- Ties the front and rear body plates of a toy animal together past a mast that stands between them. One goes on each side, pushed on by a child.
- Datum: midway between the plates' pegs, on the plates' outer face; x along the body, z outward.
- Pegs: round, 3 mm, 3 mm long, at x = -8.3 and +8.3.
- Mast: from x = -3 to +3, standing 0.9 mm proud of the plates.
- The gear case's roof lies 3 mm below the line of the pegs and reaches further out than the plates.
- Pull between the pegs: 3 N, when someone holds the gear case and presses 10 N on the animal's nose.
- Needed: 200,000 a year.

3 N is little, so the sockets and the mast shape this piece. Each end is a boss of 5.5 mm, the most that fits above the case's roof with 0.25 mm left. Its socket is 3.2 mm deep for a 3 mm peg, so the boss seats on the plate. The socket is a round-cornered hexagon with two flats 0.08 mm tight, which lets the boss spring, and a child can push it on and pull it off.

Between the bosses a bow 4.8 mm wide starts 1 mm off the plates, 0.1 mm clear of the mast. Its outside is an arc, and it is 2.4 mm thick in the middle. Beside the bosses about 1.9 mm is left, so 3 N makes less than 3 MPa with the bending.

It is injection moulded in ABS and parted at the back of the bow, so both sockets open straight and no slide is needed.

The model, in CadQuery:

```python
"""Strap. Two of them tie the front and rear body plates round the mast. Z = 0 lies on the plates."""

import math
import cadquery as cq

DRAFT = 1
WALL = 1.2
LEAD_IN = 0.3
GAP = 0.2  # end play, and room between pieces that stand still
PEG_D = 3  # the plates' pegs
PEG_L = 3
GRIP, GRIP_PLAY, GRIP_LAND, GRIP_R = 0.08, 0.05, 2, 1
MAST_T = 3.8
MAST_PLAY = 0.1
PLATE_T = 2
STRAP_X = 8.3
STRAP_BOSS_D = 5.5
STRAP_BOSS_H = 4.3
STRAP_W = 4.8
STRAP_BOW = 3.4
STRAP_BACK = (MAST_T - PLATE_T) / 2 + MAST_PLAY


def grip_section(d, flare=0):
    """The hole for a round peg of this size: a hexagon with round corners, one on +X. The two flats that lie along X grip the peg, and the others guide it."""
    corner = (d + GRIP_PLAY + flare) / 2 / math.cos(math.radians(30))
    y = (d - GRIP + flare) / 2
    x = corner - y / math.tan(math.radians(60))
    points = [(corner, 0), (x, y), (-x, y), (-corner, 0), (-x, -y), (x, -y), (corner, 0)]
    return cq.Sketch().polygon(points).vertices().fillet(GRIP_R + flare / 2).reset()


def grip_socket(depth):
    """The room of a push fit for a peg, on +Z: a lead-in, a taper, and the lands at its far end."""
    sections = [
        grip_section(PEG_D, flare).moved(cq.Location((0, 0, z)))
        for z, flare in ((0, 2 * LEAD_IN), (LEAD_IN, GRIP), (depth - GRIP_LAND, 0), (depth, 0))
    ]
    return cq.Workplane("XY").placeSketch(*sections).loft(ruled=True)


strap = (
    cq.Workplane("XZ")
    .moveTo(-STRAP_X, STRAP_BACK)
    .lineTo(STRAP_X, STRAP_BACK)
    .lineTo(STRAP_X, STRAP_BACK + WALL)
    .threePointArc((0, STRAP_BOW), (-STRAP_X, STRAP_BACK + WALL))
    .close()
    .extrude(STRAP_W / 2, both=True)
)

tip = STRAP_BOSS_D / 2 - (STRAP_BOSS_H - STRAP_BACK) * math.tan(math.radians(DRAFT))
boss = (
    cq.Workplane("XZ")
    .polyline([
        (0, 0),
        (STRAP_BOSS_D / 2, 0),
        (STRAP_BOSS_D / 2, STRAP_BACK),
        (tip, STRAP_BOSS_H - LEAD_IN),
        (tip - LEAD_IN, STRAP_BOSS_H),
        (0, STRAP_BOSS_H),
    ])
    .close()
    .revolve(360, (0, 0, 0), (0, 1, 0))
)
socket = grip_socket(PEG_L + GAP)

for x in (-STRAP_X, STRAP_X):
    strap = strap.union(boss.translate((x, 0, 0))).cut(socket.translate((x, 0, 0)))

result = strap
```
